This part carries two ultrasonic transducers upright at the nose of a small teaching car and connects them to a horizontal main board through a four-pin angled header. Take the middle of the header's pin row as datum: it lies 16.7 mm above the main board, at 2.54 mm pitch, with 0.64 mm square pins. The transducers are 16 mm cans with two leads each, one 10 mm above the other; their centres belong 2.4 mm above the datum and 13.2 mm to each side. Upright plates stand 27.5 mm to each side, and a speaker just behind is 8.5 mm tall. The range finder's chip and its tracks need the back face, and the header's bar lies there too. The car is used indoors, and 4,000 are needed a year.

The board has to hold two cans and one header in fixed places, carry copper on its back and stay clear of what surrounds it. FR4, 1.6 mm thick, drilled, plated through, etched and routed, does all of that in one piece. The holes need their plating because the header's bar covers its pads on the back, so that its pins are soldered from the front.

The outline is 49 x 22 mm. That leaves 3 mm to each side plate, and the lower edge ends 7.8 mm below the pin row, 0.4 mm above the speaker's top. The corners are rounded to 2.5 mm.

The cans' leads and the header's pins all get 1 mm holes, which pass a 0.64 mm square pin, 0.91 mm across its corners. The header row sits between the cans, which leave 10.4 mm free. Four 3.2 mm holes at the corners, on 42.8 x 16 mm, would take M3 screws; here they stay empty, and the header alone holds the board.

The model, in CadQuery:

```python
"""Ultrasonic board. The origin is the middle of its back face, 3.2 mm above the header's pin row; y is up in the car, and z points forward, to the face with the cans."""

import cadquery as cq

SIDES = (1, -1)  # left, right
BOARD_T = 1.6
M3_CLEAR = 3.2
SONAR_W = 49
SONAR_H = 22
SONAR_R = 2.5
SONAR_HOLES = (42.8, 16)
CAN_APART = 26.4
CAN_DROP = 0.8
CAN_PINS = 10
SONAR_PIN_DROP = 3.2
PITCH = 2.54
PIN_HOLE = 1


def row(count, pitch, along="x"):
    places = [(k - (count - 1) / 2) * pitch for k in range(count)]
    return [(p, 0) if along == "x" else (0, p) for p in places]


SONAR_PINS = row(4, PITCH)
CAN_AT = [(side * CAN_APART / 2, -CAN_DROP) for side in SIDES]
CAN_LEADS = row(2, CAN_PINS, "y")

board = (
    cq.Workplane("XY")
    .box(SONAR_W, SONAR_H, BOARD_T, centered=(True, True, False))
    .edges("|Z")
    .fillet(SONAR_R)
    .faces(">Z")
    .workplane(origin=(0, 0, 0))
    .rarray(*SONAR_HOLES, 2, 2)
    .hole(M3_CLEAR)
    .pushPoints([(x + dx, y + dy) for x, y in CAN_AT for dx, dy in CAN_LEADS])
    .hole(PIN_HOLE)
    .pushPoints([(x, y - SONAR_PIN_DROP) for x, y in SONAR_PINS])
    .hole(PIN_HOLE)
)

result = board
```
